Two battery packs lie side by side on a drone's deck and need something soft under each end. Together they cover 195 mm fore and aft and 154 mm across, centred on the hub axis, and weigh 3.9 kg; a hard landing triples that. Their edges are rounded to a radius of 4 mm. Measured from the same axis, the deck's hatch reaches 79 mm forward on the centreline. At 30° to each side, round-ended finger bays 44 mm wide run out to radius 100 mm. The hatch must stay free. A flight controller stands in it with its top 0.5 mm below the deck's surface, and the packs must never touch it. The rear end of the deck's hatch is the same. Straps pull the packs down. We need 200 a year.

Foam cut by laser from 2 mm sheet needs no tool. With the 0.5 mm already there, it leaves 2.5 mm between packs and controller before the foam gives.

The pad is a strip 18 mm wide, from 79 to 97 mm ahead of the axis, so it ends just inside the packs' edge. It is 144 mm long, 5 mm short of the packs at each side. The two finger bays bite into its inner edge, so I cut it to the hatch's outline; 7.5 mm of foam remains at the narrowest place, which keeps the strip in one piece.

About 2,000 mm² is left on each pad, but the packs' edges are rounded, so only 1,400 mm² of it lies under their flat undersides. Three times the packs' weight is 115 N, or 41 kPa over both, which firm closed-cell foam carries; soft open-cell foam would go flat. The straps' pull comes on top of that. Even foam pressed flat keeps the packs off the controller, by the 0.5 mm that it lies below the deck. The strip is symmetrical, so the same piece turned round serves the rear.

CAD program (build123d, mm):

```python
"""Pack pad. Origin on the hub's middle."""

import math
from build123d import *

def sin(angle):
    return math.sin(math.radians(angle))


def cos(angle):
    return math.cos(math.radians(angle))


def turned(x, y, angle, about=(0, 0)):
    """A point of a plane, turned anticlockwise."""
    x, y = x - about[0], y - about[1]
    return about[0] + x * cos(angle) - y * sin(angle), about[1] + x * sin(angle) + y * cos(angle)


ARM_ANGLES = [30 + 60 * k for k in range(6)]
SIDE_ANGLES = [60 * k for k in range(6)]
ACCESS_APOTHEM, ACCESS_CORNER = 72, 25  # the board lifts out through the deck
BAY_R, BAY_WIDTH = 78, 44  # room for two fingers at each arm's plug
PACK = (195, 77, 65)
PACK_PAD, PAD_WIDTH, PAD_X = 2, 18, 88


def outline(points, radii=None):
    """A closed sketch through points; radii rounds the corners of those indices."""
    with BuildSketch() as sketch:
        with BuildLine():
            Polyline(*points, close=True)
        make_face()
        for index, radius in (radii or {}).items():
            fillet(sketch.vertices().sort_by_distance((*points[index], 0))[0], radius)
    return sketch.sketch


def round_corners(sketch, radius, keep):
    fillet([v for v in sketch.vertices() if keep(v)], radius)


def access_opening():
    with BuildSketch() as opening:
        add(outline([turned(ACCESS_APOTHEM / cos(30), 0, a) for a in SIDE_ANGLES], dict.fromkeys(range(6), ACCESS_CORNER)))
        with PolarLocations(BAY_R - 10, 6, start_angle=ARM_ANGLES[0]):
            SlotCenterToCenter(20, BAY_WIDTH)
        round_corners(opening, 3, lambda v: abs(math.hypot(v.X, v.Y) - math.hypot(ACCESS_APOTHEM, BAY_WIDTH / 2)) < 0.01)
    return opening.sketch


with BuildPart() as piece:
    with BuildSketch():
        with Locations((PAD_X, 0)):
            RectangleRounded(PAD_WIDTH, 2 * PACK[1] - 10, 4)
        add(access_opening(), mode=Mode.SUBTRACT)
    extrude(amount=PACK_PAD)

result = piece.part
```
